Design the lower half of a drone's motor pod. Positions are in millimetres from the motor's axis (outward positive) and the arm tube's axis. The upper half, a 72 mm drum with a nose 44 wide reaching 49 out, meets it at the tube's axis. Together they clamp the 30 mm tube, which ends at -50. M3 screws come from above at -84 and -74, 20.5 either side; two more go up from below at 36, 16.5 either side. Inside sits a potted speed controller, 61 across and 9 thick, losing about 25 W; a notch 27 wide runs from -2 to its inboard edge. A lamp lens, 22 x 9, faces outward. On two pods in six a 24 mm wide fork is screwed underneath at -25 and -9, 9 either side, with a 6 mm hose dropping between its cheeks, 12 apart. The rotor pulls 77 N upward; stored, the nose stands on the ground with 19 N. Rain must drain. 7,200 a year.

Heat, clamping and a hollow shape all point to a metal casting. At 7,200 a year I die-cast it in A380, with 2 mm walls (1.2 mm beside the nose screws' wells), a 2.5 mm floor and mostly 3° of draft, then drill, tap and paint it.

The controller is bonded to the floor. Eleven fins, 4 mm high and 2.4 mm thick, stand under it in the rotor's downwash. The inboard five are interrupted over 26 mm, as a flat seat for the fork. More fins run across the neck.

The neck grips 42 mm of tube. Its edge lies 0.5 mm below the parting plane, so the four screws squeeze the tube before the halves touch. They find 6.5 mm of thread in its bosses. The nose screws sit in wells, so their heads don't stand out among the fins.

One floor opening of 23 x 11 mm drains every pod and passes the hose between the fork's cheeks. All pods get the fork's holes, so there is only one version. The lens window is open at the parting plane, so the core forms it without a slide.

CAD program (build123d, mm):

```python
"""Pod bottom."""

from functools import cache
from math import radians, tan
from build123d import *

M3_CLEAR = 3.4
MOTOR_X = 650
TUBE_D = 30
TUBE_WALL = 1.5
TUBE_TO = 600
TUBE_SEAT = 30.1
DRAFT = 3
POD_R, POD_TOP, POD_LOW, POD_WALL, POD_ROOF, POD_FLOOR = 36, 18.5, -20, 2, 3, 2.5
POD_MOUTH, POD_NECK_R, POD_BACK_R, POD_RIDGE_Z, POD_GAP = -92, 17.5, 18, 18.2, 0.5
NOSE_REACH, NOSE_W = 49, 44
POD_CLAMP_SCREWS = [(x, y) for x in (-84, -74) for y in (-20.5, 20.5)]
POD_NOSE_SCREWS = [(36, -16.5), (36, 16.5)]
POD_BOSS_D, POD_BOSS_H = 8.6, 7
FIN_X, FIN_T, FIN_Y = range(-89, -38, 5), 2.4, 23
BELLY_FIN_X, BELLY_FIN_H, POD_RIDGE_W = range(-24, 27, 5), 4, 16
DRAIN_X, DRAIN = -15, (23, 11)
LENS_W, LENS_H = 22, 9
ROD_FORK_W = 24
ROD_FORK_SCREWS = [(x, y) for x in (625, 641) for y in (-9, 9)]
X = Vector(1, 0, 0)
ON_FLOOR = (Align.CENTER, Align.CENTER, Align.MIN)


def facing(at, way):
    """A place whose z points along way."""
    return Location(Plane(origin=at, z_dir=way))


def turned(points, mode=Mode.ADD):
    """Revolves an outline of (radius, z) about Z."""
    with BuildSketch(Plane.XZ) as outline:
        Polygon(*points, align=None)
    revolve(outline.sketch, Axis.Z, mode=mode)


def boss(at, way, d, length, mode=Mode.ADD):
    with Locations(facing(at, way)):
        Cylinder(d / 2, length, align=ON_FLOOR, mode=mode)


def slab(x, y, z, mode=Mode.ADD):
    """A box between the limits x, y and z."""
    with Locations([tuple(sum(span) / 2 for span in (x, y, z))]):
        Box(*(abs(b - a) for a, b in (x, y, z)), mode=mode)


def both_sides(points):
    """An outline from its right half."""
    return [*points, *((-x, y) for x, y in reversed(points))]


def cast_block(x, y, start, end, draft=DRAFT):
    """A block between the limits x and y at z = start, which narrows toward z = end."""
    lean = abs(end - start) * tan(radians(draft))
    with BuildPart() as block:
        for z, less in ((start, 0), (end, 2 * lean)):
            with BuildSketch(Plane.XY.offset(z)):
                with Locations((sum(x) / 2, sum(y) / 2)):
                    Rectangle(x[1] - x[0] - less, y[1] - y[0] - less)
        loft(ruled=True)
    return block.part


def cast_cone(radius, start, end, mode=Mode.ADD):
    turned([(0, start), (radius, start), (radius - abs(end - start) * tan(radians(DRAFT)), end), (0, end)], mode)


def pod_neck(radius, x, way, y=POD_R):
    """Half a cylinder along the tube between the limits x, with draft on its ends."""
    with BuildPart() as neck:
        boss((x[0] - 1, 0, 0), X, 2 * radius, x[1] - x[0] + 2)
        add(cast_block(x, (-y, y), 0, way * (radius + 1)), mode=Mode.INTERSECT)
    return neck.part


def pod_nose(way, inset):
    """The lamp housing: a sector that slopes away from the drum."""
    with BuildPart() as nose:
        brow, root = (5, 16) if way > 0 else (12, 18)
        turned([(0, 0), (NOSE_REACH - inset, 0), (NOSE_REACH - inset - 0.7, way * (brow - inset / 2)), (POD_R - 3 - inset / 2, way * (root - inset)), (0, way * (root - inset))])
        add(cast_block((15, 60), (inset - NOSE_W / 2, NOSE_W / 2 - inset), 0, way * 20), mode=Mode.INTERSECT)
    return nose.part


def pod_boss(d, height):
    with BuildPart() as post:
        cast_cone(d / 2, 0, height)
    return post.part


@cache
def pod_room(way):
    """What the core forms in the upper (1) or lower (-1) half: drum, nose, cable way and tube seat."""
    roof = POD_TOP - POD_ROOF if way > 0 else POD_LOW + POD_FLOOR
    with BuildPart() as room:
        cast_cone(POD_R - POD_WALL, 0, roof)
        fillet(room.edges().filter_by(GeomType.CIRCLE).sort_by(SortBy.RADIUS)[0], 1.5)
        add(pod_nose(way, POD_WALL))
        add(pod_neck(TUBE_D / 2 - TUBE_WALL, (TUBE_TO - MOTOR_X - 5, -20), way))
        add(pod_neck(TUBE_SEAT / 2, (POD_MOUTH - 10, TUBE_TO - MOTOR_X + 1), way))
        for x, y in POD_NOSE_SCREWS:  # screw posts, tied to the nose's corners
            span = sorted((y - 3.5 * y / abs(y), 2 * y))
            add(cast_block((x - 4.9, 60), (span[0] - 1.4, span[1] + 1.4), way * 19, 0), mode=Mode.SUBTRACT)
    return room.part


def pod_shell(way):
    """Drum, nose, neck, clamp flange and screw bosses of one half, solid."""
    with BuildPart() as shell:
        cast_cone(POD_R, 0, POD_TOP if way > 0 else POD_LOW)
        fillet(shell.edges().filter_by(GeomType.CIRCLE).sort_by(SortBy.RADIUS)[0], 0.8 if way > 0 else 1.8)
        add(pod_nose(way, 0))
        add(pod_neck(POD_NECK_R, (POD_MOUTH, -20), way))
        add(cast_block((POD_MOUTH + 1, -20), (-FIN_Y - 0.5, FIN_Y + 0.5), 0, way * 2.5))
        with BuildSketch():
            for first, second in zip(POD_CLAMP_SCREWS[:2], POD_CLAMP_SCREWS[2:]):
                SlotCenterPoint((Vector(first) + Vector(second)) / 2, second, POD_BOSS_D)
        extrude(amount=way * POD_BOSS_H, taper=DRAFT)
    return shell.part


def pod_fins(way):
    """Cooling fins across the neck; the screw bosses take the place of two."""
    with BuildPart() as fins:
        with Locations([(x, 0) for x in FIN_X if x not in dict(POD_CLAMP_SCREWS)]):
            add(cast_block((-FIN_T / 2, FIN_T / 2), (-FIN_Y, FIN_Y), 0, 10.4 if way > 0 else -22, 1.5))
        with BuildSketch(Plane.YZ):
            Polygon(*both_sides([(FIN_Y + 6, 0), (15, 14)] if way > 0 else [(9, -23), (FIN_Y + 9, 0)]), align=None)
        extrude(amount=POD_MOUTH, mode=Mode.INTERSECT)
    return fins.part


@cache
def pod_solid(way):
    """What the cavity forms."""
    with BuildPart() as solid:
        add(pod_shell(way))
        add(pod_fins(way))
        if way > 0:  # the back between the fins, with a flat ridge
            add(pod_neck(POD_BACK_R, (POD_MOUTH, -20), way, 15))
            add(cast_block((POD_MOUTH, -20), (-POD_RIDGE_W / 2, POD_RIDGE_W / 2), 0, POD_RIDGE_Z))
        else:
            for x in BELLY_FIN_X:  # the inboard fins leave a seat for the fork
                y, seat = ((POD_R - 4) ** 2 - (abs(x) + FIN_T) ** 2) ** 0.5, ROD_FORK_W / 2 + 1
                for span in [(-y, y)] if x > 0 else [(-y, -seat), (seat, y)]:
                    add(cast_block((x - FIN_T / 2, x + FIN_T / 2), span, POD_LOW, POD_LOW - BELLY_FIN_H))
            with Locations([(x, y, POD_LOW - 1) for x, y in POD_NOSE_SCREWS]):  # screw wells
                add(pod_boss(7.6, -POD_LOW + 1 - 4), mode=Mode.SUBTRACT)
    return solid.part


def lens_window():
    return cast_block((NOSE_REACH - 8, NOSE_REACH + 4), (-LENS_W / 2, LENS_W / 2), 0, -LENS_H)


@cache
def pod_bottom_core():
    with BuildPart() as core:
        add(pod_room(-1))
        add(lens_window())
        slab((POD_MOUTH - 1, -POD_R), (-POD_R, POD_R), (-POD_GAP, 0))  # the gap that lets the clamp squeeze
        with BuildSketch(Plane.XY.offset(POD_LOW + POD_FLOOR)):  # drain, and the hose's way on the pods with a fork
            with Locations((DRAIN_X, 0)):
                RectangleRounded(*DRAIN, 3.5)
        extrude(amount=-POD_FLOOR - 1, taper=DRAFT)
    return core.part


@cache
def pod_bottom_casting():
    with BuildPart() as bottom:
        add(pod_solid(-1))
        add(pod_bottom_core(), mode=Mode.SUBTRACT)
    return bottom.part


with BuildPart() as bottom:
    add(pod_bottom_casting())
    with Locations(POD_CLAMP_SCREWS):
        Hole(1.5)
    with Locations(POD_NOSE_SCREWS + [(x - MOTOR_X, y) for x, y in ROD_FORK_SCREWS]):
        Hole(M3_CLEAR / 2)

result = bottom.part
```
